A small quadcopter needs a front end that closes its hull, holds two lamps and gives it a face.

Datum: ground under the craft's middle; y rearward, z up.

1. It meets the hull at y = -59.5, where the hull is 53 mm wide at z = 38, its floor is at z = 24.5 and its deck's top at z = 46.8. A separate lid covers everything above the deck line; a rib under it, 1.2 mm wide, hangs on the centre line to z = 44.9, from y = -64.5 to -59.6. The hull's two halves, which meet at z = 38, are gated on their front edges, at x = 15.6 in the deck and x = 6 in the floor; the nose must clear the gates' stubs.
2. Two hull tabs take 1.7 mm screws from behind at x = ±8, z = 36, in 2 mm slots that are open below. A lamp board lies against their front; its own front face is at y = -60.05. The screw tips reach y = -64.05.
3. The tabs are 6.8 mm wide, and the deck's underside above them is at z = 45.6. The nose must be located there.
4. 3 mm lamps at x = ±17.7, z = 31 look forward. Their 3.8 mm flanges have their front at y = -65, their tips at y = -69.2.
5. A status window, 22 × 5.6 × 1.1 mm with corners of 1 mm radius, is centred at z = 30.6 with its back at y = -64.6, lit from behind.
6. 100,000 a year.

Lamps, screws and window all point along the craft, so I mould the nose in ABS and draw it forward. One half of the mould then forms the face, the other the hollow.

The shell is 1.2 mm thick and narrows to the front all round. The grille is for looks: its mesh is 0.4 mm deep and blind, so the front stays closed. The grille's rim is trimmed along the deck line, which takes up to 0.2 mm off its top. At its full height it would rise about 0.15 mm above that line at the very front and lift the lid there.

Each lamp sits in a tube. A 4.2 mm seat stops its flange at y = -65, and in front of it a cone opens from 3 to 6 mm as a reflector. The window lies in a recess about 0.05 mm larger all round, with a 12 × 3 mm opening behind for the light.

Two bosses end at y = -60.05 and clamp the lamp board against the tabs, so two screws hold both. Their holes give the screws 4 mm of thread. Two flat pilots, 1.1 mm thick, enter the hull just outside the tabs, with their tops 0.2 mm under the deck. They locate the nose sideways and stop it from rising before the screws go in. Nothing stops it from sinking, as the tabs' slots are open below, so it is pressed up under the deck while the screws are tightened, and then sits up to 0.2 mm high. A 1.4 mm slot takes the lid's rib. Two pockets in the nose's back edge, 4.4 mm wide and 0.7 mm deep, clear the hull's gates.

The part in build123d (millimetres):

```python
"""Nose. The face: a grille between two eyes, two lamp bosses and the status window's recess."""

import functools
import math
from build123d import *

WALL, THIN = 1.2, 1.1  # shells; small housings and ribs
DRAFT, PIN_DRAFT, SHUT_DRAFT = 1.0, 0.6, 3.0  # walls; ribs and core pins; gaps in a wall, where the mould's halves shut on each other
INSIDE_R = 0.6
RIB_R = 0.4
BIG_PILOT = 1.3
BIG_BOSS = 3.6
FLOOR_Z, SEAM_Z = 24.5, 38.0
NOSE_Y = -59.5
DECK = 1.2  # the top wall, under the lid
DECK_GATE_X, FLOOR_GATE_X, GATE_POCKET_W, GATE_POCKET_L = 15.6, 6.0, 4.4, 0.7
NOSE = [
    (-71.5, 2.5, 1.5, 44.5, 44.6, 0.85, 0.10, 2.0, 34.4),
    (-71.1, 8.5, 5.2, 44.9, 45.1, 0.85, 0.10, 7.2, 33.6),
    (-69.9, 15.0, 9.3, 45.7, 46.1, 0.85, 0.10, 13.0, 31.4),
    (-67.3, 20.7, 12.8, 46.9, 47.6, 0.84, 0.10, 18.0, 28.0),
    (-63.5, 24.5, 14.8, 48.3, 49.2, 0.83, 0.10, 21.6, 25.7),
    (-59.5, 26.5, 15.5, 49.5, 50.4, 0.83, 0.08, 23.6, 24.5),
]
SILL_FRONT = [(-73.0, 43.3), (-66.0, 45.1), (-59.5, 46.8), (-52.0, 48.2), (-44.0, 48.8), (-34.0, 48.3), (-25.0, 47.2), (-16.6, 46.1)]
SILL_FLAT_Y = -9.6
SILL_REAR = [(14.0, 49.6), (32.0, 48.9), (46.0, 47.5), (52.0, 46.2), (63.0, 42.2)]
GRILLE_W, GRILLE_H, GRILLE_Z, GRILLE_RIM = 41.0, 7.4, 39.3, 0.8
EYE_X, EYE_DS = 15.8, (6.4, 4.4, 2.8)
DIVIDER_D, DIVIDER_W = 9.6, 0.7  # the arcs between the eyes and the mesh
MESH_PITCH, MESH_SLOT, MESH_ROWS, MESH_COLUMNS = (4.4, 1.35), (2.2, 0.7), 5, 5
LAMP_X, LAMP_Z, LAMP_D, LAMP_FACE_Y, LAMP_FLANGE_Y = 17.7, 31.0, 8.0, -69.6, -64.0
WINDOW_W, WINDOW_H, WINDOW_Z, WINDOW_Y = 22.0, 5.6, 30.6, -64.6
NOSE_SCREW_X, NOSE_SCREW_Z, NOSE_TAB_W, NOSE_PILOT_Z = 8.0, 36.0, 6.8, (41.0, 45.4)
SMALL_BOARD_T = 0.8
LED_D = 3.0
LED_FLANGE = 3.8
CUT = Mode.SUBTRACT


def slope(angle):
    return math.tan(math.radians(angle))


def block(x0, x1, y0, y1, z0, z1):
    return Solid.make_box(x1 - x0, y1 - y0, z1 - z0, Plane((x0, y0, z0)))


def outline(points, radius=0.0):
    """A flat polygon, its corners rounded."""
    face = Face(Wire.make_polygon(points))
    face = face.fillet_2d(radius, face.vertices()) if radius else face
    return face if face.normal_at().Z > 0 else -face


def oblong(x0, x1, y0, y1, radius=0.0):
    return outline([(x0, y0), (x1, y0), (x1, y1), (x0, y1)], radius)


def prism(face, z0, z1, draft=0.0, plane=Plane.XY):
    """The face as it is at z0, drawn to z1; it narrows by the draft on the way."""
    way = plane.z_dir * math.copysign(1, z1 - z0)
    solid = Solid.extrude(plane.offset(z0) * face, way * abs(z1 - z0))
    walls = [f for f in solid.faces() if abs(f.normal_at().dot(way)) < 0.5]
    return solid.draft(walls, Plane(plane.offset(z0).origin, z_dir=way), draft) if draft else solid


def inside_corners(part, *zones):
    """The part's hollow edges whose middles lie in one of these blocks."""
    boxes, normals = [zone.bounding_box() for zone in zones], {}
    for face in part.faces():
        for edge in face.edges():
            if any(all(low < v < high for low, v, high in zip(box.min, edge @ 0.5, box.max)) for box in boxes):
                normals.setdefault(edge, []).append(face.normal_at(edge @ 0.5))
    sharp = {edge: n[0] - n[-1] for edge, n in normals.items() if n[0].dot(n[-1]) < 0.9}
    return ShapeList(edge for edge, into in sharp.items() if part.is_inside(edge @ 0.5 + into * 0.05))


def pins(spots, d, z0, z1, draft=PIN_DRAFT, plane=Plane.XY):
    """Bosses or core pins, d across at z0, which narrow toward z1."""
    length, way = abs(z1 - z0), plane.z_dir * math.copysign(1, z1 - z0)
    feet = [Plane(plane.from_local_coords((x, y, z0)), z_dir=way) for x, y in spots]
    return [
        Solid.make_cone(d / 2, d / 2 - length * slope(draft), length, foot) if draft else Solid.make_cylinder(d / 2, length, foot)
        for foot in feet
    ]


def lead_in(spots, d, z, way, plane=Plane.XY, size=0.3):
    """The chamfer at the mouth z of holes that run along way."""
    return pins(spots, d + 2 * size, z, z + way * (size + 0.2), 45, plane)


def pilots(spots, d, z0, z1, plane=Plane.XY):
    """Cored holes for thread-forming screws, d across at half depth, entered at z0."""
    mouth = d + abs(z1 - z0) * slope(PIN_DRAFT)
    return pins(spots, mouth, z0, z1, PIN_DRAFT, plane) + lead_in(spots, mouth, z0, math.copysign(1, z1 - z0), plane, 0.2)


def both(shape):
    return [shape, shape.mirror(Plane.YZ)]


FRONT = Plane(origin=(0, 0, 0), x_dir=(1, 0, 0), z_dir=(0, -1, 0))
SIDE = Plane.YZ


def along_y(face, y0, y1, draft=0.0):
    return prism(face, -y0, -y1, draft, FRONT)


def pins_y(spots, d, y0, y1, draft=PIN_DRAFT):
    return pins(spots, d, -y0, -y1, draft, FRONT)


def eased(rows, count):
    """Rows at even steps, on curves that pass through the given ones without overshoot."""
    steps = [math.hypot(b[0] - a[0], b[1] - a[1]) for a, b in zip(rows, rows[1:])]
    rates = [[(v - u) / h for u, v in zip(a, b)] for a, b, h in zip(rows, rows[1:], steps)]
    slopes = [rates[0], *([2 * p * q / (p + q) if p * q > 0 else 0 for p, q in zip(a, b)] for a, b in zip(rates, rates[1:])), rates[-1]]
    out = []
    for i in range(count):
        s, k = i * sum(steps) / (count - 1), 0
        while k < len(steps) - 1 and s > steps[k]:
            s, k = s - steps[k], k + 1
        t, h = s / steps[k], steps[k]
        out.append([(1 + 2 * t) * (1 - t) ** 2 * a + t * (1 - t) ** 2 * h * p + t * t * (3 - 2 * t) * b + t * t * (t - 1) * h * q
                    for a, b, p, q in zip(rows[k], rows[k + 1], slopes[k], slopes[k + 1])])
    return out


def section(y, *runs):
    """A closed wire across y, of lines and Bezier curves with points (x, z)."""
    runs = [[Vector(x, y, z) for x, z in run] for run in runs]
    return Wire([Edge.make_line(*run) if len(run) == 2 else Edge.make_bezier(*run) for run in runs])


def flipped(run):
    return [(-x, z) for x, z in reversed(run)]


def back_curves(half, crease_x, crease_z, crown, full, fall, inset, base):
    """Side, top and other side above the seam."""
    half, crease_x, crease_z, crown = half - inset, crease_x * (1 - inset / half), crease_z - inset, crown - inset
    rise, run = crease_z - SEAM_Z, half - crease_x
    lean = min(0.05, 0.3 * run / rise)
    side = [
        (half + lean * (SEAM_Z - base), base), (half - lean * full * rise, SEAM_Z + full * rise * 0.96),
        (crease_x + full * run, crease_z - full * run * fall), (crease_x, crease_z),
    ]
    return side, [(crease_x, crease_z), (0, 2 * crown - crease_z), (-crease_x, crease_z)], flipped(side)


def flank_curve(half, floor_half, floor, inset, top):
    """One side below the seam, from the floor up."""
    half, floor_half, floor = half - inset, floor_half - inset * 0.85, floor + inset
    tuck = half - floor_half
    return [
        (floor_half, floor), (floor_half + 0.45 * tuck, floor + 0.25 * (SEAM_Z - floor)), (half - 0.1 * tuck, floor + 0.6 * (SEAM_Z - floor)),
        (half + 0.02 * tuck * (top - SEAM_Z), top),
    ]


@functools.cache
def snout(inset):
    """The nose, which narrows to the front all round; its room runs on past the open back."""
    wires = []
    for y, half, crease_x, crease_z, crown, full, fall, floor_half, chin in eased(NOSE, 11):
        wide = 1 - inset * 1.1 / NOSE[-1][1]
        y += inset * (0.3 + 0.8 * (NOSE_Y - y) / (NOSE_Y - NOSE[0][0]))
        curves = back_curves(half * wide, crease_x * wide, crease_z - inset, crown - inset, full, fall, 0, SEAM_Z)
        low = flank_curve(half * wide, floor_half * wide, chin + inset * 1.1, 0, SEAM_Z)
        wires.append(section(y, low, *curves, flipped(low), [flipped(low)[-1], low[0]]))
    return Solid.make_loft(wires)


@functools.cache
def face_plan(behind):
    """All that lies further back than the nose's front, seen from above, by so much."""
    points = [(half, y + behind) for y, half, *_ in NOSE[1:5]]
    front = Edge.make_spline([Vector(*p) for p in flipped(points) + [(0, NOSE[0][0] + behind)] + points])
    x, y = points[-1]
    return prism(Face(Wire([front, *Wire.make_polygon([(x, y), (30, -55), (-30, -55), (-x, y)], close=False).edges()])), 20, 55)


@functools.cache
def under_sill(drop=0.0):
    """All that lies under the sill, the deck line on which the lid sits."""
    front, rear = ([Vector(y, z - drop) for y, z in part] for part in (SILL_FRONT, SILL_REAR))
    ramp = Wire.make_polygon([front[-1], Vector(SILL_FLAT_Y, rear[0].Y), rear[0]], close=False)
    rest = Wire.make_polygon([rear[-1], Vector(rear[-1].X, 20), Vector(front[0].X, 20), front[0]], close=False)
    return prism(Face(Wire([Edge.make_spline(front), *ramp.edges(), Edge.make_spline(rear), *rest.edges()])), -60, 60, plane=SIDE)


FLOOR_MID = FLOOR_Z + WALL / 2
LAMP_BOARD_Y = NOSE_Y + 0.25


def sill_z(y):
    """The sill's height at y, near enough to place a gate's pocket."""
    points = SILL_FRONT + [(SILL_FLAT_Y, SILL_REAR[0][1])] + SILL_REAR
    (y0, z0), (y1, z1) = next(pair for pair in zip(points, points[1:]) if pair[1][0] >= y)
    return z0 + (z1 - z0) * (y - y0) / (y1 - y0)


LAMPS = [(-LAMP_X, LAMP_Z), (LAMP_X, LAMP_Z)]
NOSE_SCREWS = [(-NOSE_SCREW_X, NOSE_SCREW_Z), (NOSE_SCREW_X, NOSE_SCREW_Z)]


def nose_room(inset):
    return snout(inset) & under_sill(DECK * inset / WALL) & face_plan(inset + 0.9)


def window_plan(grow=0.0, radius=1.0):
    return oblong(-WINDOW_W / 2 - grow, WINDOW_W / 2 + grow, WINDOW_Z - WINDOW_H / 2 - grow, WINDOW_Z + WINDOW_H / 2 + grow, radius + grow)


def lid_key(grow=0.0):
    """A rib under the nose lid, and its slot in the nose."""
    return block(-0.6 - grow, 0.6 + grow, NOSE_Y - 5 - grow, NOSE_Y + 1, 44.9 - 10 * grow, 52)


def gate_pockets():
    """In the nose's rim, before the gates of the hull's halves."""
    half, spots = GATE_POCKET_W / 2, ((DECK_GATE_X, sill_z(NOSE_Y) - DECK / 2), (FLOOR_GATE_X, FLOOR_MID))
    return [along_y(oblong(x - half, x + half, z - WALL, z + WALL), NOSE_Y - GATE_POCKET_L, NOSE_Y + 0.1, -SHUT_DRAFT) for x, z in spots]


with BuildSketch() as grille:
    with Locations((0, GRILLE_Z)):
        SlotOverall(GRILLE_W, GRILLE_H)
with BuildSketch() as rim:
    with Locations((0, GRILLE_Z)):
        SlotOverall(GRILLE_W + 2 * GRILLE_RIM, GRILLE_H + 2 * GRILLE_RIM)
with BuildSketch() as eyes:
    with Locations((-EYE_X, GRILLE_Z + 0.2), (EYE_X, GRILLE_Z + 0.2)):
        for d, mode in zip(EYE_DS, (Mode.ADD, CUT, Mode.ADD)):
            Circle(d / 2, mode=mode)
with BuildSketch() as dividers:
    with Locations((-EYE_X, GRILLE_Z), (EYE_X, GRILLE_Z)):
        Circle(DIVIDER_D / 2)
        Circle(DIVIDER_D / 2 - DIVIDER_W, mode=CUT)
    with Locations((0, GRILLE_Z)):
        Rectangle(2 * EYE_X, GRILLE_H + GRILLE_RIM, mode=Mode.INTERSECT)
with BuildSketch() as mesh:
    for row in range(-(MESH_ROWS // 2), MESH_ROWS // 2 + 1):
        with Locations((0, GRILLE_Z + row * MESH_PITCH[1])), GridLocations(MESH_PITCH[0], 0, MESH_COLUMNS - row % 2, 1):
            SlotOverall(*MESH_SLOT)
with BuildPart() as nose:
    add(snout(0))
    add(along_y(rim.face(), -75, -64) & face_plan(-0.25))
    add(under_sill(), mode=Mode.INTERSECT)  # trims the grille's rim too, which would lift the lid
    add(pins_y(LAMPS, LAMP_D + 0.4, NOSE_Y - 2.4, LAMP_FACE_Y, 1.5))
    room = nose_room(WALL).solid()
    add(room.fillet(INSIDE_R, room.faces().sort_by(Axis.Z)[-1].edges().sort_by(Axis.Y)[:-1]), mode=CUT)
    add(along_y(grille.face(), -75, -64) - face_plan(0.7), mode=CUT)
    add([(along_y(face, -75, -64) & face_plan(0.1)) - face_plan(1.0) for face in eyes.faces() + dividers.faces()])
    add([along_y(face, -75, -64) - face_plan(1.1) for face in mesh.faces()], mode=CUT)
    # Lamps: a reflector cone in front, the LED's seat behind
    add(pins_y(LAMPS, LED_FLANGE + 2.2, LAMP_FACE_Y + 1, LAMP_FLANGE_Y - 1))
    add(pins_y(LAMPS, LAMP_D - 2, LAMP_FACE_Y, LAMP_FACE_Y + 1.6, 43), mode=CUT)
    add(pins_y(LAMPS, LED_D + 0.15, NOSE_Y - 3, LAMP_FACE_Y), mode=CUT)
    add(pins_y(LAMPS, LED_FLANGE + 0.5, NOSE_Y, LAMP_FLANGE_Y - 1), mode=CUT)
    # The status window's recess
    add(along_y(window_plan(THIN + 0.1), -71, WINDOW_Y + THIN, PIN_DRAFT) & snout(WALL / 2))
    fillet(inside_corners(nose.part, block(-1, 1, -70, WINDOW_Y + THIN + 0.1, WINDOW_Z - WINDOW_H, WINDOW_Z + WINDOW_H)), RIB_R)
    add([along_y(window_plan(0.2), -73, WINDOW_Y, DRAFT), along_y(oblong(-6, 6, WINDOW_Z - 1.5, WINDOW_Z + 1.5, 1), -70, -62)], mode=CUT)
    # Bosses for the lamp board and the hull's tabs
    add(pins_y(NOSE_SCREWS, BIG_BOSS + 0.2, -69.5, LAMP_BOARD_Y - SMALL_BOARD_T))
    add(pilots(NOSE_SCREWS, BIG_PILOT, SMALL_BOARD_T - LAMP_BOARD_Y, 67, FRONT), mode=CUT)
    add(lid_key(0.1), mode=CUT)
    # Two pilots enter the hull beside its tabs and under its deck
    x, past = NOSE_SCREW_X + NOSE_TAB_W / 2 + 0.1, NOSE_Y + 1.6
    pilot = oblong(x, x + THIN, *NOSE_PILOT_Z)
    web = along_y(oblong(x, x + THIN, NOSE_PILOT_Z[0], 50), past, -70, -PIN_DRAFT) & face_plan(1.6) & under_sill(DECK / 2)
    add(both(web - block(0, 30, NOSE_Y, 0, 30, 60)))
    fillet(inside_corners(nose.part, *both(block(x - 0.5, x + THIN + 0.5, -66, NOSE_Y - 1, NOSE_PILOT_Z[0] + 1, NOSE_PILOT_Z[1]))), RIB_R)
    add(both(along_y(pilot, past, NOSE_Y, -PIN_DRAFT)) + both(along_y(pilot, past, past + 0.8, 20)))
    add(gate_pockets(), mode=CUT)

result = nose.part
```
